Nose and tail arms of a spraying drone fold by 112 degrees, and this is the fixed half of their hinge; one design must serve both, 120 a year. Measure back from the joint's butt face. A clamp with a 40 mm bore grips from 34 to 80 mm, with an M4 key screw from above at 76. The body's O-ring needs a shoulder at 22 mm. The moving half has a 13.6 mm thick tongue, which turns on a pressed 6 x 26 mm dowel 17 mm off the arm's axis. The nose's dowel stands upright; the tail's leans 25 degrees. A union nut with a 2 mm pitch trapezoidal thread, 49.8 mm bore at its crests, pulls the halves together over the first 12 mm, and a 2 mm O-ring must stop it from turning back. Leads in a 13 mm braided sleeve pass through the middle and flex there. In flight a rotor lifts with 190 N, 513 mm outside the joint. Dust and farm chemicals are normal.

At the clamp's face the bending moment is 190 x 0.547 = 104 N m. The spigot there is 39.96 mm outside and 36 mm inside, which gives 49 MPa, comfortable for 6061-T6. Nearly everything is round on one axis, so the part is turned and threaded, then milled for its fork.

The thread's crest is 51.8 mm, and both its ends are chamfered by 1.2 mm so that no turn runs out as a thin fin. Behind it a 3 mm groove holds the O-ring that drags on the nut.

The fork's slot is 14 mm wide, 0.2 mm clear on each side of the tongue. Beyond the dowel the butt face is cut back at 57 degrees. With the same on the other half this allows 114 degrees, 2 more than the fold.

The 36 mm bore narrows to 16 mm behind the fork and flares at the butt face. On the side to which the arm folds, though, the slot cuts this flare away, and the leads bend over the edge where the slot's floor meets the 16 mm bore, 9.5 mm behind the butt face. Left sharp, this edge would chafe their sleeve at every fold, so it is rounded to a 1 mm radius. Two key holes, 25 degrees apart, set either arm's dowel angle, so one part serves both.

The part in FreeCAD (millimetres):

```python
"""End hinge root."""

import math
import FreeCAD as App
import Part
from FreeCAD import Vector

TUBE_D = 40
KNUCKLE_D, LEAD_BORE, LEAD_FLARE = 49.4, 16, 1.5
PIN_D, PIN_OFFSET, PIN_SEAT, LUG_R, LUG_FILLET = 6, 17, 13, 7, 5
FOLD_MAX = 114
FORK_GAP = 14
FORK_DEPTH = 9.5
LEAD_ROUND = 1  # radius of the edge between the slot's floor and the lead bore
DOWEL_PRESS = 0.02
LOCK_D, LOCK_LINE, LOCK_DEPTH, LOCK_FLANKS, LOCK_PLAY = 51.8, 50.8, 1.15, 30, 0.2
LOCK_PITCH = 2
ROOT_THREAD = (-14, -2)
LOCK_CHAMFER = 1.2  # at both ends of each thread, to below its floor, so that no turn runs out as a fin
RING_GROOVE = 3
LOCK_RING = 49
SOCKET_MOUTH, SPIGOT_D, ROOT_BORE, ROOT_FLOOR = -22, 39.96, 36, -12
GRIP_AT = -34
GRIP_L = 46
GRIP_FLANGE = 8
GRIP_KEY = GRIP_FLANGE / 2 - GRIP_L
PIN_LEANS = {"nose": 0, "tail": -25}
X = Vector(1, 0, 0)
Y = Vector(0, 1, 0)
Z = Vector(0, 0, 1)


def turned(profile):
    """Revolves (radius, place along the axis) corners."""
    corners = [Vector(s, 0, r) for r, s in profile]
    return Part.Face(Part.makePolygon(corners + corners[:1])).revolve(Vector(), X, 360)


def lug_fillet(along, outward):
    """Start, middle and end of the fillet from a flat that runs through the pin's axis to the lug."""
    pin = Vector(0, PIN_OFFSET, 0)
    reach = math.sqrt((LUG_R + LUG_FILLET) ** 2 - LUG_FILLET ** 2)
    on_flat = pin + along * reach
    centre = on_flat + outward * LUG_FILLET
    on_lug = pin + (centre - pin) * (LUG_R / (LUG_R + LUG_FILLET))
    middle = centre + (on_flat + on_lug - centre * 2).normalize() * LUG_FILLET
    return on_flat, middle, on_lug


def knuckle_waste():
    """What is milled from a hinge root, seen along the pin: butt face, lug and the relief that ends the fold."""
    half = math.radians(FOLD_MAX / 2)
    butt, butt_middle, butt_lug = lug_fillet(Vector(0, -1, 0), X)
    relief, relief_middle, relief_lug = lug_fillet(Vector(-math.sin(half), math.cos(half), 0),
                                                   Vector(math.cos(half), math.sin(half), 0))
    flats = Part.makePolygon([butt, Vector(0, -32, 0), Vector(20, -32, 0), Vector(20, 32, 0),
                              Vector(-(32 - PIN_OFFSET) * math.tan(half), 32, 0), relief])
    rounds = [Part.Arc(relief, relief_middle, relief_lug).toShape(),
              Part.Arc(relief_lug, Vector(LUG_R, PIN_OFFSET, 0), butt_lug).toShape(),
              Part.Arc(butt_lug, butt_middle, butt).toShape()]
    return Part.Face(Part.Wire(flats.Edges + rounds))


NOSE_X = LUG_R + 0.5
RING_X = ROOT_THREAD[0] - RING_GROOVE
ROOT_END = GRIP_AT - GRIP_L - 2
ROOT_OUTSIDE = [(KNUCKLE_D / 2, NOSE_X), (KNUCKLE_D / 2, ROOT_THREAD[1]), (LOCK_D / 2, ROOT_THREAD[1] - LOCK_CHAMFER), (LOCK_D / 2, ROOT_THREAD[0] + LOCK_CHAMFER),
                (LOCK_D / 2 - LOCK_CHAMFER, ROOT_THREAD[0]), (LOCK_RING / 2, ROOT_THREAD[0]), (LOCK_RING / 2, RING_X), (LOCK_D / 2, RING_X),
                (LOCK_D / 2, SOCKET_MOUTH), (SPIGOT_D / 2, SOCKET_MOUTH), (SPIGOT_D / 2, ROOT_END + 1), (SPIGOT_D / 2 - 1, ROOT_END)]
ROOT_INSIDE = [(ROOT_BORE / 2, ROOT_END), (ROOT_BORE / 2, ROOT_FLOOR), (LEAD_BORE / 2, ROOT_FLOOR),
               (LEAD_BORE / 2, -LEAD_FLARE), (LEAD_BORE / 2 + LEAD_FLARE, 0), (LEAD_BORE / 2 + LEAD_FLARE, NOSE_X)]


def groove_width(r):
    return (LOCK_PITCH + LOCK_PLAY) / 2 - (LOCK_LINE - 2 * r) * math.tan(math.radians(LOCK_FLANKS / 2))


def cut_lock_thread(piece, turns):
    crest, first = LOCK_D / 2, ROOT_THREAD[0] - LOCK_PITCH
    mouth, floor = crest + 0.2, crest - LOCK_DEPTH
    corners = [Vector(r, 0, s * groove_width(r) / 2) for r, s in ((mouth, 1), (floor, 1), (floor, -1), (mouth, -1))]
    groove = Part.makePolygon(corners + corners[:1])
    helix = Part.Wire(Part.makeHelix(LOCK_PITCH, LOCK_PITCH, crest))
    turn = helix.makePipeShell([groove], True, True)
    turn.rotate(Vector(), Y, 90)
    for k in range(turns):
        piece = piece.cut(turn.translated(X * (first + k * LOCK_PITCH)))
    return piece


def key_holes():
    """Place on the axis and outward way of the holes for the key screw; each sets the lean of one arm's pin."""
    return [(X * (GRIP_AT + GRIP_KEY), App.Rotation(X, -lean).multVec(Z)) for lean in PIN_LEANS.values()]


def lead_edge_waste():
    """Rounds the edge between the slot's floor and the lead bore, over which the leads bend when the arm folds."""
    start = Vector(-FORK_DEPTH - LEAD_ROUND, 0, 0)
    waste = Part.makeCylinder(LEAD_BORE / 2 + LEAD_ROUND, 2 * LEAD_ROUND, start, X)
    waste = waste.cut(Part.makeTorus(LEAD_BORE / 2 + LEAD_ROUND, LEAD_ROUND, start, X))
    return waste.common(Part.makeBox(FORK_DEPTH + 5, 30, FORK_GAP, Vector(-FORK_DEPTH - 5, 0, -FORK_GAP / 2)))


piece = turned(ROOT_OUTSIDE + ROOT_INSIDE)
piece = cut_lock_thread(piece, 8)
piece = piece.cut(knuckle_waste().translated(Z * -KNUCKLE_D).extrude(Z * (2 * KNUCKLE_D)))
piece = piece.cut(Part.makeBox(FORK_DEPTH + 10, 30, FORK_GAP, Vector(-FORK_DEPTH, 0, -FORK_GAP / 2)))
piece = piece.cut(lead_edge_waste())
piece = piece.cut(Part.makeCylinder(LUG_FILLET, 10, Vector(0, PIN_OFFSET, PIN_SEAT), Z))
piece = piece.cut(Part.makeCylinder((PIN_D - DOWEL_PRESS) / 2, 60, Vector(0, PIN_OFFSET, -30), Z))
for spot, outward in key_holes():
    piece = piece.cut(Part.makeCylinder(4.1 / 2, TUBE_D, spot, outward))

result = piece.removeSplitter()
Part.show(result)
```
